- Job: keeps two 608 bearings apart on a drum's axle, so that the axle's nuts can be drawn tight without loading the balls.
- The bearings (8 × 22 × 7 mm, inner ring 12.5 mm outside) sit in a printed plastic boss. Its two shoulders are 46.0 mm apart, and the outboard bearing rests on its own.
- The boss is bored 13 mm between the shoulders. The shoulder distance may be off by 0.2 mm, and changes with heat.
- An 8 mm axle is passed through after the bearings are in.
- The nuts clamp the inner rings with about 5 kN.
- Damp and salty, behind sealed bearings.
- Four a year.

The clamp force has to go from inner ring to inner ring through metal. If the tube were as short as the shoulder distance, a print slightly too long would push the outer rings apart and thrust on the balls.

The tube is therefore 46.4 mm long. The inboard bearing stops on it, 0.4 mm off its shoulder, which covers the 0.2 mm print error. Heat adds little: 46 mm × 0.00007 per K × 30 K = 0.1 mm.

It is turned from 6061-T6. The outside is 12 mm, less than the inner ring's 12.5 mm, so it cannot touch the seals, and the 13 mm boss keeps it within 0.5 mm of centre. The 8.2 mm bore has 0.4 mm chamfers that guide the axle in. With the chamfers off, each end face keeps 38 mm², so 5 kN gives 130 MPa, about half the alloy's yield.

The part in build123d (millimetres):

```python
"""Spacer tube."""

from build123d import *

B608 = (8, 12.5, 22, 7)
RING_D = 12
RING_BORE = 8.2
RING_CHAMFER = 0.3
TUBE_LEAD_IN = 0.4
BOSS_L = 60
SHOULDER_PLAY = 0.4  # the spacer tube keeps the inboard bearing off its shoulder, so that the axle's nuts don't load the balls
OVER_BEARINGS = BOSS_L + SHOULDER_PLAY
UP = (Align.CENTER, Align.CENTER, Align.MIN)
length = OVER_BEARINGS - 2 * B608[3]
lead_in = TUBE_LEAD_IN

with BuildPart() as sleeve:
    Cylinder(RING_D / 2, length, align=UP)
    chamfer(sleeve.edges().filter_by(GeomType.CIRCLE), RING_CHAMFER)
    Cylinder(RING_BORE / 2, length, align=UP, mode=Mode.SUBTRACT)
    if lead_in:
        chamfer(sleeve.edges().filter_by(GeomType.CIRCLE).group_by(SortBy.RADIUS)[0], lead_in)

result = sleeve.part
```
